The claw of a wafer chuck sits on a round sliding rod. This small part, fixed on the rod, has three jobs: it takes the closing spring, it stops the claw when no wafer is there, and it keeps the rod from turning.

Everything is measured from the rod's axis.

- Rod: 3.9 mm diameter, stroke 3 mm.
- Pocket: 7 mm wide, 28 mm long, corners of 1.5 mm radius. A cover lies 3.5 mm below the axis and an arm 8.5 mm above it. During assembly the top is open.
- Spring: 5.4 mm outside, 4.3 mm inside, round the rod. With the claw shut it needs 22 mm of the pocket's length, and it pushes with 4.6 to 5.7 N.
- Claw: it has 0.2 mm on each side at 12 mm above the axis and 0.3 mm at 16.5 mm, and must not rub.

The rod's position is set at assembly, so the part must hold at any place along it. At least 120 strokes an hour, day and night, in a clean room. 300 a year.

A round collar could not stop the rod from turning, so this one is a block whose flanks slide along the pocket's walls. It is 6.9 mm wide, with 0.05 mm on each side, and reaches 6 mm above the axis. The claw can then sway 0.05 / 6 x 12 = 0.1 mm where it has 0.2, and 0.14 mm where it has 0.3.

The length is what the spring leaves: 28 - 22 = 6 mm. The upright edges have a radius of 1.6 mm, which clears the pocket's 1.5 mm corners, so the end face can meet the wall as a stop. The spring bears above and below the rod, where the other face is flat.

One M3 set screw from above clamps the 4 mm bore on the rod at any place. The tall upper side gives it 4 mm of thread. Below the axis the block reaches only 3 mm, 0.5 mm clear of the cover.

It is milled from stainless 303, which cuts easily and has no coating for spring and walls to rub off.

The model, in build123d:

```python
"""Jaw collar. Takes the spring, stops the empty jaw and keeps the rod from turning; about the rod's axis"""

from build123d import *

NOSE_BUSH = (5.5, 4, 4)
COLLAR_L = 6
COLLAR_TOP = 6
COLLAR_ROOM_W = 7
COLLAR_PLAY = 0.1
COLLAR_BOTTOM = 3
DOWN = (0, 0, -1)
BACK = (0, 1, 0)
STANDING = (Align.CENTER, Align.CENTER, Align.MIN)
CUT = Mode.SUBTRACT


def span(size):
    return -size / 2, size / 2


def facing(points, way):
    """Places whose z points along way."""
    return [Plane(p, z_dir=way).location for p in points]


def outline(plane, corners):
    """A closed sketch through corners (a, b) or (a, b, radius)."""
    with BuildSketch(plane) as sketch:
        Polygon(*[c[:2] for c in corners], align=None)
        for a, b, *radius in corners:
            if radius:
                fillet(sketch.vertices().sort_by_distance((a, b, 0))[0], radius[0])
    return sketch.sketch


def slab(plane, corners, start, end, mode=Mode.ADD):
    extrude(outline(plane.offset(start), corners), end - start, dir=plane.z_dir, mode=mode)


def block(xs, ys, zs, r=0, mode=Mode.ADD):
    """A box between limits; r rounds its upright edges."""
    slab(Plane.XY, oblong(xs, ys, r), *zs, mode)


def oblong(across, along, r=0):
    return [(across[i], along[k], r)[: 3 if r else 2] for i, k in ((0, 0), (1, 0), (1, 1), (0, 1))]


def drill(points, way, d, depth):
    with Locations(*facing(points, way)):
        Cylinder(d / 2, depth, align=STANDING, mode=CUT)


with BuildPart() as collar:
    block(span(COLLAR_ROOM_W - COLLAR_PLAY), (0, COLLAR_L), (-COLLAR_BOTTOM, COLLAR_TOP), 1.6)
    drill([(0, 0, 0)], BACK, NOSE_BUSH[1], COLLAR_L)
    drill([(0, COLLAR_L / 2, COLLAR_TOP)], DOWN, 3, 2 * COLLAR_TOP)

result = collar.part
```
